This part holds a 1.6 kg two-armed lamp on an indoor wall; 2,000 are needed a year. Measured from its middle (x across, y up, z out of the wall), it meets two wall screws with 4.5 mm shanks at y ±60, and a 9 mm house cable at y −41, which may stray 5 mm. It carries a terminal block on two standoffs pressed into 4.2 mm holes at x ±10, y −5, and an M4 earth stud at x −20, y −50. A cover box, 60 x 158 outside and open at the back, drops on from above. Its inner faces lie at x ±28.5 and y 77.5, and its side rims stand about 2 mm off the wall. The box brings a 4 mm stud, pointing 4.5 mm down from its top face at z 15, and an M4 screw through each side at y 0, z 15. The lamp tips outward with up to 11 N m.

The plate has to catch the box from above, then take a screw from each side, so it needs three upright faces. I cut it by laser from 1.9 mm S235 and fold up three ears, 24 wide and 22 high, with 2 mm reliefs beside them so that the folds do not tear. No die is needed.

The top ear's outer face lies at y 77.5, where the box's top rests on it; a 4.5 hole takes the stud. The side ears stand 0.25 inside the box and have 5.4 holes for M4 clinch nuts.

Tipping pulls the top ear with about 11 / 0.15 = 73 N, 16 mm above the upper screw. Across the plate at that screw's hole this gives about 35 MPa.

The plate is 60 wide, so the box's sides land on it, and 152 high, so it stays hidden. A 22 mm hole leaves the cable 6.5 mm all round. Powder coats it, with the clinch holes masked.

The model, in CadQuery:

```python
"""Wall plate."""

import cadquery as cq

BOX_H = 158
BOX_W = 60
BOX_T = 1.52
PLATE_H, PLATE_T, PLATE_R = 152, 1.9, 1.9
SIDE_SCREW_Z = 15
EAR_W, EAR_H, EAR_RELIEF, EAR_PLAY, CLINCH_D = 24, 22, 2, 0.25, 5.4  # each side ear carries an M4 clinch nut
EAR_X = BOX_W / 2 - BOX_T - EAR_PLAY
HOOK_HOLE = 4.5
HOOK_Y = BOX_H / 2 - BOX_T
WALL_HOLE, WALL_PITCH = 5, 120  # for the installer's two wall screws
INLET_Y = -41
INLET_D = 22
BLOCK_Y = -5
FIX_X = 10
STANDOFF_D = 4.2
EARTH_AT = (-20, -50)
CLINCH_STUD = 4


def fold(plane, reach, height, t, r):
    """Section of a sheet from the middle out to one folded-up edge."""
    return (
        cq.Workplane(plane)
        .moveTo(0, 0)
        .lineTo(reach - r - t, 0)
        .tangentArcPoint((reach, r + t), relative=False)
        .lineTo(reach, height)
        .lineTo(reach - t, height)
        .lineTo(reach - t, r + t)
        .tangentArcPoint((reach - r - t, t), relative=False)
        .lineTo(0, t)
        .close()
    )


relief = PLATE_R + PLATE_T + EAR_RELIEF
side_notches = (
    cq.Workplane("XY")
    .rarray(BOX_W, 1, 2, 1)
    .rect(BOX_W - 2 * (EAR_X - relief), EAR_W + 2 * EAR_RELIEF)
    .extrude(PLATE_T)
)
hook_notch = (
    cq.Workplane("XY")
    .center(0, HOOK_Y)
    .rect(EAR_W + 2 * EAR_RELIEF, 2 * relief)
    .extrude(PLATE_T)
)
ears = fold("XZ", EAR_X, EAR_H, PLATE_T, PLATE_R).extrude(EAR_W / 2, both=True).mirror("YZ", union=True)
hook = fold("YZ", HOOK_Y, EAR_H, PLATE_T, PLATE_R).extrude(EAR_W / 2, both=True)

plate = (
    cq.Workplane("XY")
    .box(BOX_W, PLATE_H, PLATE_T, centered=(True, True, False))
    .edges("|Z")
    .fillet(PLATE_R)
    .cut(side_notches)
    .cut(hook_notch)
    .union(ears)
    .union(hook)
)

plate = (
    plate.copyWorkplane(cq.Workplane("XY", origin=(0, 0, PLATE_T)))
    .rarray(1, WALL_PITCH, 1, 2)
    .hole(WALL_HOLE)
    .pushPoints([(0, INLET_Y)])
    .hole(INLET_D)
    .pushPoints([EARTH_AT])
    .hole(CLINCH_STUD)
    .pushPoints([(-FIX_X, BLOCK_Y), (FIX_X, BLOCK_Y)])
    .hole(STANDOFF_D)
)

ear_holes = cq.Workplane("YZ").center(0, SIDE_SCREW_Z).circle(CLINCH_D / 2).extrude(BOX_W / 2, both=True)
hook_hole = cq.Workplane("XZ").center(0, SIDE_SCREW_Z).circle(HOOK_HOLE / 2).extrude(BOX_H / 2, both=True)

result = plate.cut(ear_holes).cut(hook_hole)
```
